This part holds a propeller motor's stator and thrust bearings at the stern of a deep-sea vehicle. Inside is oil at about 0.5 bar above the sea outside. Yearly need: 4.

Measure aft from the bulkhead face it bolts to. The bulkhead has a 166 bore, 22 deep, and six M6 threads on a 184 circle. The stator is 150 across and lies from 5 to 45, its windings reaching 52.5. Two angular-contact bearings, 42 outside, fill 59 to 83.

A seal cover follows: a pilot of 53.94 whose nose must press on the outer bearing ring at 83, and a flange of 84 at 93 with four M5 screws on a 70 circle. A fairing is held by four M5 screws on a 144 circle at 71, and leaves 190 of diameter there. A zinc anode, 30 across, needs an M5 thread and bare metal under it.

Torque reaches 32 N m and thrust about 600 N, mostly forward.

With oil inside at nearly sea pressure, the wall need not resist depth. It carries torque and thrust, and keeps stator and bearings on one axis. It is turned from 6061-T6 and anodised, except for a spot under the anode: the film insulates, and the zinc protects only metal that it touches.

The stator is glued into a 150.06 bore against a shoulder at 45. The wall round it is 8 mm. A 16 mm end wall carries the bearing boss, 84 across.

Forward thrust goes through the bearings' outer rings into a 4 mm shoulder at 59. Behind them the housing stops 0.3 mm short of the cover, both at its nose and under its flange. The cover therefore bears on the outer ring alone and clamps the pair, whatever the small errors in length.

A pilot 15 long enters the bulkhead with an O-ring in a groove. The flange is 200 across and 10 thick, for the six M6 screws. Fairing, cover and anode have blind M5 threads, so the oil stays in.

CAD program (build123d, mm):

```python
"""Motor housing; z runs aft, and the bulkhead face that it bolts to is at z = 245."""

import math
from collections import namedtuple
from build123d import *

DOWN = (0, 0, -1)
PITCH = {3: 0.5, 4: 0.7, 5: 0.8, 6: 1, 8: 1.25, 10: 1.5, 12: 1.75, 12.7: 1.27, 18: 1.5, 24: 1.5}
CLEAR = {3: 3.4, 4: 4.5, 5: 5.5, 6: 6.6, 8: 9, 12: 13, 18: 19, 20: 21, 24: 25}
GROOVE_W, GROOVE_DEPTH = 4, 2.4  # for O-rings of 3 cord, squeezed by a fifth
COLLAR_L = 245
STATOR_D = 150
STACK = 40
STACK_AT = 250
MOTOR_D, MOTOR_FLANGE_D, MOTOR_FLANGE, MOTOR_PCD, MOTOR_BACK = 166, 200, 10, 184, 316
BEARINGS_AT = 304
COVER_AT = 338
COVER_PCD = 70
CONE_PCD = 144
Arc = namedtuple("Arc", "d z radius")  # in a turned outline: an arc to this point
Turned = namedtuple("Turned", "outline grooves threads", defaults=((), ()))  # outline: (diameter, z, chamfer) round the half section; grooves: (z, width, diameter)
Bore = namedtuple("Bore", "at along d depth tap tap_depth countersink ream", defaults=(0, 0, 0, 0))


def polar(radius, angle):
    return radius * math.cos(math.radians(angle)), radius * math.sin(math.radians(angle))


def ring_of(count, pcd, first=0):
    return [polar(pcd / 2, first + 360 * k / count) for k in range(count)]


def tapped(at, along, size, length, through=False):
    core = round((size - PITCH[size]) * 20) / 20
    return Bore(at, along, core, length + (4 if through else 2) * PITCH[size] + 0.3 * core, size, length + 2 * PITCH[size] * through)


def corners(outline):
    """A turned outline as (radius, z, arc radius), with its chamfers cut."""
    out = []
    for k, point in enumerate(outline):
        here = Vector(point[0] / 2, point[1])
        if isinstance(point, Arc) or len(point) == 2:
            out.append((here.X, here.Y, getattr(point, "radius", 0)))
            continue
        for other in (outline[k - 1], outline[(k + 1) % len(outline)]):
            cut = here + (Vector(other[0] / 2, other[1]) - here).normalized() * point[2]
            out.append((cut.X, cut.Y, 0))
    return out


def half_section(turned):
    points = corners(turned.outline)
    widest = max(p[0] for p in points)
    with BuildSketch(Plane.XZ) as section:
        with BuildLine():
            for a, b in zip(points, points[1:] + points[:1]):
                RadiusArc(a[:2], b[:2], -b[2]) if b[2] else Line(a[:2], b[:2])
        make_face()
        for z, width, d in turned.grooves:
            with Locations((d / 2, z)):
                Rectangle(widest, width, align=Align.MIN, mode=Mode.SUBTRACT)
    return section.sketch


def drilled(bores):
    """The room that each drill, reamer, tap and countersink leaves."""
    rooms = []
    for bore in bores:
        mouth, full = (bore.tap or bore.ream or bore.d) / 2, bore.depth - 0.3 * bore.d
        side = [(mouth, -1)]
        if bore.countersink:
            side = [(bore.countersink / 2 + 2, -2), (mouth, bore.countersink / 2 - mouth)]
        if bore.tap:
            side += [(mouth, bore.tap_depth), (bore.d / 2, bore.tap_depth)]
        side += [(side[-1][0], full), (0, bore.depth), (0, side[0][1])]
        face = Face(Wire.make_polygon([(r, 0, z) for r, z in side]))
        rooms.append(Plane(bore.at, z_dir=bore.along).location * Solid.revolve(face, 360, Axis.Z))
    return rooms


def radial(angle, radius, z):
    return (*polar(radius, angle), z)


MOTOR_GROOVE = 234
MOTOR_GROOVE_D = MOTOR_D - 2 * GROOVE_DEPTH
COVER_PILOT = 54
MOTOR_SCREWS, CONE_SCREWS, COVER_SCREWS = ring_of(6, MOTOR_PCD), ring_of(4, CONE_PCD, 10), ring_of(4, COVER_PCD, 45)
ANODE = radial(55, 62, MOTOR_BACK)
BEARING_D, BEARING_W = 42, 12
BEARINGS_END = BEARINGS_AT + 2 * BEARING_W
COVER_RELIEF = 0.3  # the housing stands back at both levels, so that the seal cover bears on the outer rings alone and clamps them
PILOT_FLOOR, HOUSING_END = BEARINGS_END - COVER_RELIEF, COVER_AT - COVER_RELIEF
MOTOR_HOUSING = Turned([(STATOR_D + 0.06, 230, 1), (MOTOR_D - 0.1, 230, 1), (MOTOR_D - 0.1, COLLAR_L), (MOTOR_FLANGE_D, COLLAR_L, 0.5), (MOTOR_FLANGE_D, COLLAR_L + MOTOR_FLANGE, 1), (MOTOR_D, COLLAR_L + MOTOR_FLANGE),
                        (MOTOR_D, MOTOR_BACK, 2), (84, MOTOR_BACK), (84, HOUSING_END, 0.5), (COVER_PILOT, HOUSING_END, 1), (COVER_PILOT, PILOT_FLOOR), (BEARING_D, PILOT_FLOOR, 0.5), (BEARING_D, BEARINGS_AT),
                        (36, BEARINGS_AT), (36, BEARINGS_AT - 4), (STATOR_D - 4, BEARINGS_AT - 4), (STATOR_D - 4, STACK_AT + STACK), (STATOR_D + 0.06, STACK_AT + STACK)], [(MOTOR_GROOVE, GROOVE_W, MOTOR_GROOVE_D)])
MOTOR_HOUSING_BORES = [*[Bore((x, y, COLLAR_L + MOTOR_FLANGE), DOWN, CLEAR[6], MOTOR_FLANGE + 3) for x, y in MOTOR_SCREWS], *[tapped((x, y, MOTOR_BACK), DOWN, 5, 11) for x, y in CONE_SCREWS],
                       *[tapped((x, y, HOUSING_END), DOWN, 5, 10) for x, y in COVER_SCREWS], tapped(ANODE, DOWN, 5, 10)]

with BuildPart() as housing:
    revolve(half_section(MOTOR_HOUSING), Axis.Z)
    add(drilled(MOTOR_HOUSING_BORES), mode=Mode.SUBTRACT)

result = housing.part
```
